- Housing and cylinder of a two-jaw air gripper; 1,500 a year. Depths from the rear face.
- Piston: 20 mm bore, depth 4 to 44.2. Plug behind it: 22 mm recess, DIN 472 circlip groove at 1.7.
- Rod bush: 12 H7 seat, in line with the bore.
- Jaws: 12.5 mm wide, on 4.95 mm pins at depth 66.5, ±21.25. Each pin carries 450 N, twice that if one jaw blocks.
- A crosspiece, 11.8 x 33.6 mm, reaches back to depth 50.8.
- Air: 7 bar, 10-32 ports in front at depths 9 and 35, 12.5 off centre, each through an M3 orifice insert.
- Mounting: 1/4-20 threads and 1/8 inch dowels on the diagonals of 24 x 37 at the rear; flat, #10 screws from the front or 1/4-20 from the back, 37 apart at 20.5, dowels at 33.
- Front: two 4 mm round switches; M2.5 bracket screws at depth 47.1, ±17.25.
- Jaw end, depth 81.8: a 1.5 mm cover on two M2.5 x 8 countersunk screws, at opposite corners of a 24 mm square about the centre, the front one on the ports' side.

The bore needs a hard, smooth wall and so do the pivots, so one hard anodised block of 6061-T6 serves as cylinder and bearing. It is sawn from an extrusion that already carries the undercut switch slots, then milled, bored and honed. The slots pass the bore with 3.1 mm of wall.

A 12.6 mm slot leaves two 11.7 mm cheeks. At 900 N a pin bears on them with about 8 MPa. A pocket in the slot's floor, down to depth 50.3, clears the crosspiece by 0.5 mm.

The front ports lie beside the cylinder, so a passage from the side joins each one to a 1.5 mm feed into the bore. The side mouths are tapped for plugs. The flat-mounting holes are drilled 5.1 mm, which passes a #10 screw from the front and is the core of the 1/4-20 thread at the back.

CAD program (CadQuery, mm):

```python
"""Body."""

from math import atan2, degrees, hypot, radians, sqrt, tan

import cadquery as cq

M2_5 = (2.5, 0.45, 2.05)
M3 = (3, 0.5, 2.5)
UNF_10 = (4.83, 25.4 / 32, 4.05)  # 10-32 UNF
UNC_QUARTER = (6.35, 25.4 / 20, 5.1)  # 1/4-20 UNC
DRILL_POINT = 140
LEAD_IN, SMALL_LEAD_IN = 0.3, 0.2
SEAL_LEAD_IN, SEAL_LEAD_ANGLE = 0.4, 30  # where a seal passes
SEAL_LEAD_LENGTH = SEAL_LEAD_IN / tan(radians(SEAL_LEAD_ANGLE))
EDGE_BREAK, SMALL_EDGE_BREAK = 0.3, 0.2
BODY_LENGTH = 81.8
BODY_THICK = 36
BODY_WIDTH = 49
CHEEK_WIDTH = 53.5
STEP_AT = 52
STEP_ANGLE = 30
NOSE_WIDTH = 34.5
NOSE_ANGLE = 15
JAW_SLOT = 12.6
PIVOT_AT = 66.5
PIVOT_SPACING = 42.5
PIVOT_D = 5
POCKET_AT = 50.3
POCKET_LENGTH = 43
POCKET_R = 5.5
FRONT, BACK, SIDE = -BODY_THICK / 2, BODY_THICK / 2, BODY_WIDTH / 2
PIVOT_Y = PIVOT_SPACING / 2
STEP_END_AT = STEP_AT + (CHEEK_WIDTH - BODY_WIDTH) / 2 * tan(radians(STEP_ANGLE))
CHEEK_END_AT = BODY_LENGTH - (CHEEK_WIDTH - NOSE_WIDTH) / 2 * tan(radians(NOSE_ANGLE))
BORE = 20  # H8 over the hardcoat: honed oversize before it, and polished to Ra 0.4 after it
RECESS_D = 22
RECESS_CHAMFER = 0.6
RING_GROOVE_AT = 1.7  # groove to DIN 472 for a 22 x 1 ring
RING_GROOVE_D, RING_GROOVE_WIDTH = 23, 1.1
PLUG_SEAT_AT = 4
BORE_FLOOR_AT = 44.2
BUSH_SEAT_D = 12  # H7, bored in line with the cylinder
PORTS_AT = (9, 35)
FRONT_PORT_Y = 12.5
SIDE_PORTS_X = (-5.5, 0.5)
FRONT_PORT_THREAD, FRONT_PORT_DRILL = 5.5, 6.8  # for a fitting's stud of up to 5 mm
SIDE_PORT_THREAD, SIDE_PORT_DRILL = 8.2, 9.5
SIDE_PASSAGE_D = UNF_10[2]
SIDE_PASSAGE_DEPTHS = (14, 13.5)  # to flat floors 1 mm from the bore
FEED_D = 1.5  # from each floor into the bore
FEEDS_X = (SIDE_PORTS_X[0] + 1, SIDE_PORTS_X[1])
FEEDS_AT = (PORTS_AT[0] - 0.5, PORTS_AT[1] + 1)  # at the ends of the tracks of the piston's seal and wear band
RESTRICTOR_THREAD = 11.5  # from the front face
MOUNT_Y = 18.5
MOUNT_AT = 20.5
COUNTERBORE_D, COUNTERBORE_DEPTH = 9.7, 5
BACK_THREAD = 12.5
BACK_DOWEL_AT = 33
REAR_X = 12
REAR_THREAD, REAR_DRILL = 9.5, 13.5
DOWEL_D = 25.4 / 8
DOWEL_PILOT = 3
DOWEL_DEPTH, DOWEL_DRILL = 4, 5
FIXTURE_HOLES = [(0, -18, 0), (12, 12, 0)]
FIXTURE_D, FIXTURE_DEPTH = 3, 4
REAR_THREADS = [(-REAR_X, -MOUNT_Y, 0), (REAR_X, MOUNT_Y, 0)]
REAR_DOWELS = [(-REAR_X, MOUNT_Y, 0), (REAR_X, -MOUNT_Y, 0)]
SWITCH_Y = 4
SWITCH_MOUTH = 3.1
SWITCH_D = 4.2
SWITCH_CENTRE = 3.3
SWITCH_ENTRY_WIDTH, SWITCH_ENTRY_DEPTH = 4.8, 5.6
SWITCH_ENTRY_AT = 51.4
SENSOR_Y = 34.5 / 2
SENSOR_AT = PIVOT_AT - 19.4
SENSOR_SEAT_WIDTH, SENSOR_SEAT_DEPTH = 7, 0.4
SENSOR_SEAT_Y = 11.5
SENSOR_THREAD, SENSOR_DRILL = 4, 5.5
ARROW_Y = -10.4
SIDE_ARROWS_X = (3.3, -8.2)
ARROW_NEAR, ARROW_FAR, ARROW_WIDTH, ARROW_BAR = 1, 3.8, 1.9, 2.4
ENGRAVE_WIDTH, ENGRAVE_DEPTH = 0.7, 0.2
COVER_SCREWS = [(-12, 12), (12, -12)]
COVER_THREAD = 7.5
COVER_DRILL = 9


def cone_height(d):
    """The height of a drill's point."""
    return d / 2 / tan(radians(DRILL_POINT / 2))


def arrow_strokes(opening):
    """The lines of a port's symbol: two arrowheads that point away from a bar, or toward it."""
    base, tip = (ARROW_NEAR, ARROW_FAR) if opening else (ARROW_FAR, ARROW_NEAR)
    heads = [[(s * tip, 0), (s * base, ARROW_WIDTH / 2), (s * base, -ARROW_WIDTH / 2), (s * tip, 0)] for s in (1, -1)]
    return [*heads, [(0, -ARROW_BAR / 2), (0, ARROW_BAR / 2)]]


def turned(points):
    """A solid of revolution about Z from its (radius, z) profile."""
    return cq.Workplane("XZ").polyline(points).close().revolve(360, (0, 0, 0), (0, 1, 0))


def hole_form(d, depth, pilot=None, pilot_depth=None, lead_in=LEAD_IN):
    """A blind hole down from z = 0: chamfered mouth, tapped or reamed length, pilot and drill point."""
    pilot, pilot_depth = pilot or d, pilot_depth or depth
    mouth = [(d / 2 + lead_in, 0), (d / 2, -lead_in)] if lead_in else [(d / 2, 0)]
    step = [(d / 2, -depth), (pilot / 2, -depth)] if pilot < d else []
    return turned([(0, 0), *mouth, *step, (pilot / 2, -pilot_depth), (0, -pilot_depth - cone_height(pilot))])


def through_form(d, length, lead_in=LEAD_IN):
    """A through hole down from z = 0, chamfered at both ends."""
    return turned([(0, 0), (d / 2 + lead_in, 0), (d / 2, -lead_in), (d / 2, lead_in - length), (d / 2 + lead_in, -length), (0, -length)])


def flat_form(d, depth):
    """A plain hole down from z = 0 to a flat floor."""
    return cq.Workplane("XY").circle(d / 2).extrude(-depth)


def facing(plane, form, points):
    """The form at each point, with its z along the named plane's normal, which points out of the face."""
    return cq.Workplane("XY").newObject([form.val().moved(cq.Plane.named(plane, point).location) for point in points])


def mouth_chamfer(width, size):
    """The section that chamfers both edges of a slot's mouth, from y = 0 inward."""
    half_width = width / 2 + size
    return [(-half_width, 0), (half_width, 0), (half_width - 2 * size, 2 * size), (2 * size - half_width, 2 * size)]


def body_half_outline():
    """(y, z) down one side of the body."""
    return [(SIDE, 0), (SIDE, -STEP_AT), (CHEEK_WIDTH / 2, -STEP_END_AT), (CHEEK_WIDTH / 2, -CHEEK_END_AT), (NOSE_WIDTH / 2, -BODY_LENGTH)]


front_face = cq.Workplane("YZ", origin=(FRONT, 0, 0))
port_side = cq.Workplane("XZ", origin=(0, SIDE, 0))
jaw_floor = cq.Workplane("XY", origin=(0, 0, -STEP_AT))
dowel = hole_form(DOWEL_D, DOWEL_DEPTH, DOWEL_PILOT, DOWEL_DRILL)

# Outline
half = body_half_outline()
body = (
    cq.Workplane("YZ")
    .polyline([(-y, z) for y, z in half] + half[::-1])
    .close()
    .extrude(BODY_THICK / 2, both=True)
    .faces("<X or >X or >Z")
    .edges()
    .chamfer(EDGE_BREAK)
)

# Jaw slot, and the driver's pocket in its floor
body = body.cut(jaw_floor.rect(JAW_SLOT, 2 * CHEEK_WIDTH).extrude(-BODY_LENGTH))
body = body.cut(jaw_floor.rect(JAW_SLOT, POCKET_LENGTH).extrude(STEP_AT - POCKET_AT).edges("|Z").fillet(POCKET_R))
body = body.cut(
    cq.Workplane("XZ", origin=(0, 0, -BODY_LENGTH))
    .polyline(mouth_chamfer(JAW_SLOT, LEAD_IN))
    .close()
    .extrude(CHEEK_WIDTH, both=True)
)
for s in (1, -1):
    section = [(x, s * (CHEEK_WIDTH / 2 - y)) for x, y in mouth_chamfer(JAW_SLOT, SMALL_EDGE_BREAK)]
    body = body.cut(jaw_floor.polyline(section).close().extrude(-BODY_LENGTH))

# Cylinder: plug recess, ring groove, bore and the rod bush's seat
steps = [
    (RECESS_D + 2 * RECESS_CHAMFER, 0), (RECESS_D, RECESS_CHAMFER),
    (RECESS_D, RING_GROOVE_AT), (RING_GROOVE_D, RING_GROOVE_AT),
    (RING_GROOVE_D, RING_GROOVE_AT + RING_GROOVE_WIDTH), (RECESS_D, RING_GROOVE_AT + RING_GROOVE_WIDTH),
    (RECESS_D, PLUG_SEAT_AT), (BORE + 2 * SEAL_LEAD_IN, PLUG_SEAT_AT), (BORE, PLUG_SEAT_AT + SEAL_LEAD_LENGTH),
    (BORE, BORE_FLOOR_AT), (BUSH_SEAT_D + 2 * LEAD_IN, BORE_FLOOR_AT), (BUSH_SEAT_D, BORE_FLOOR_AT + LEAD_IN), (BUSH_SEAT_D, STEP_AT),
]
body = body.cut(turned([(0, 0), *[(d / 2, -at) for d, at in steps], (0, -STEP_AT)]))

# Switch slots, opened out along the cheeks so that a switch drops in
neck_x = FRONT + SWITCH_CENTRE - sqrt((SWITCH_D / 2) ** 2 - (SWITCH_MOUTH / 2) ** 2)
for y in (SWITCH_Y, -SWITCH_Y):
    body = body.cut(
        cq.Workplane("XY")
        .moveTo(FRONT - SWITCH_CENTRE, y - SWITCH_MOUTH / 2)
        .lineTo(neck_x, y - SWITCH_MOUTH / 2)
        .threePointArc((FRONT + SWITCH_CENTRE + SWITCH_D / 2, y), (neck_x, y + SWITCH_MOUTH / 2))
        .lineTo(FRONT - SWITCH_CENTRE, y + SWITCH_MOUTH / 2)
        .close()
        .extrude(-BODY_LENGTH)
    )
body = body.cut(
    front_face.pushPoints([(s * SWITCH_Y, -BODY_LENGTH) for s in (1, -1)])
    .slot2D(2 * (BODY_LENGTH - SWITCH_ENTRY_AT) + SWITCH_ENTRY_WIDTH, SWITCH_ENTRY_WIDTH, 90)
    .extrude(SWITCH_ENTRY_DEPTH)
)
body = (
    body.edges("<X")
    .edges("not |Y")
    .filter(lambda e: abs(e.Center().y) < 2 * SWITCH_Y)
    .chamfer(SMALL_EDGE_BREAK)
)

# Sensor bracket seats
body = body.cut(
    front_face.pushPoints([(s * SIDE, -SENSOR_AT) for s in (1, -1)])
    .slot2D(2 * (SIDE - SENSOR_SEAT_Y) + SENSOR_SEAT_WIDTH, SENSOR_SEAT_WIDTH)
    .extrude(SENSOR_SEAT_DEPTH)
)
sensor_hole = hole_form(M2_5[0], SENSOR_THREAD, M2_5[2], SENSOR_DRILL)
body = body.cut(facing("ZY", sensor_hole, [(FRONT + SENSOR_SEAT_DEPTH, s * SENSOR_Y, -SENSOR_AT) for s in (1, -1)]))

# Pivot bores
body = body.cut(facing("ZY", through_form(PIVOT_D, BODY_THICK), [(FRONT, s * PIVOT_Y, -PIVOT_AT) for s in (1, -1)]))

# Each front port leads through its restrictor's seat to the passage of its side port, and a feed hole on into the bore
for at, x, depth in zip(PORTS_AT, SIDE_PORTS_X, SIDE_PASSAGE_DEPTHS):
    front_port = [(FRONT, FRONT_PORT_Y, -at)]
    body = body.cut(facing("ZY", hole_form(UNF_10[0], FRONT_PORT_THREAD, UNF_10[2], FRONT_PORT_DRILL), front_port))
    body = body.cut(facing("ZY", hole_form(M3[0], RESTRICTOR_THREAD, M3[2], x - FRONT, lead_in=0), front_port))
    side_port = [(x, SIDE, -at)]
    body = body.cut(facing("ZX", hole_form(UNF_10[0], SIDE_PORT_THREAD, UNF_10[2], SIDE_PORT_DRILL), side_port))
    body = body.cut(facing("ZX", flat_form(SIDE_PASSAGE_D, depth), side_port))
body = body.cut(facing("ZX", flat_form(FEED_D, SIDE), [(x, SIDE, -at) for x, at in zip(FEEDS_X, FEEDS_AT)]))

# Mounting holes through the body, and dowel holes in the back
counterbored = turned([
    (0, 0), (COUNTERBORE_D / 2 + SMALL_EDGE_BREAK, 0), (COUNTERBORE_D / 2, -SMALL_EDGE_BREAK),
    (COUNTERBORE_D / 2, -COUNTERBORE_DEPTH), (UNC_QUARTER[2] / 2, -COUNTERBORE_DEPTH),
    (UNC_QUARTER[2] / 2, -BODY_THICK), (0, -BODY_THICK),
])
back_thread = hole_form(UNC_QUARTER[0], BACK_THREAD, UNC_QUARTER[2], BODY_THICK / 2)
body = body.cut(facing("ZY", counterbored, [(FRONT, s * MOUNT_Y, -MOUNT_AT) for s in (1, -1)]))
body = body.cut(facing("YZ", back_thread, [(BACK, s * MOUNT_Y, -MOUNT_AT) for s in (1, -1)]))
body = body.cut(facing("YZ", dowel, [(BACK, s * MOUNT_Y, -BACK_DOWEL_AT) for s in (1, -1)]))

# Rear face
rear_thread = hole_form(UNC_QUARTER[0], REAR_THREAD, UNC_QUARTER[2], REAR_DRILL, SMALL_LEAD_IN)
body = body.cut(facing("XY", rear_thread, REAR_THREADS))
body = body.cut(facing("XY", dowel, REAR_DOWELS))
body = body.cut(facing("XY", hole_form(FIXTURE_D, FIXTURE_DEPTH), FIXTURE_HOLES))

# Cover screws
cover_hole = hole_form(M2_5[0], COVER_THREAD, M2_5[2], COVER_DRILL)
body = body.cut(facing("YX", cover_hole, [(x, y, -BODY_LENGTH) for x, y in COVER_SCREWS]))

# Arrows that tell which port opens and which closes
for face, middles in ((front_face, (ARROW_Y, ARROW_Y)), (port_side, SIDE_ARROWS_X)):
    engraving = face
    for middle, at, opening in zip(middles, PORTS_AT, (True, False)):
        for stroke in arrow_strokes(opening):
            for (a0, b0), (a1, b1) in zip(stroke, stroke[1:]):
                engraving = (
                    engraving.moveTo(middle + (a0 + a1) / 2, (b0 + b1) / 2 - at)
                    .slot2D(hypot(a1 - a0, b1 - b0) + ENGRAVE_WIDTH, ENGRAVE_WIDTH, degrees(atan2(b1 - b0, a1 - a0)))
                    .extrude(ENGRAVE_DEPTH)
                )
    body = body.cut(engraving)

result = body
```
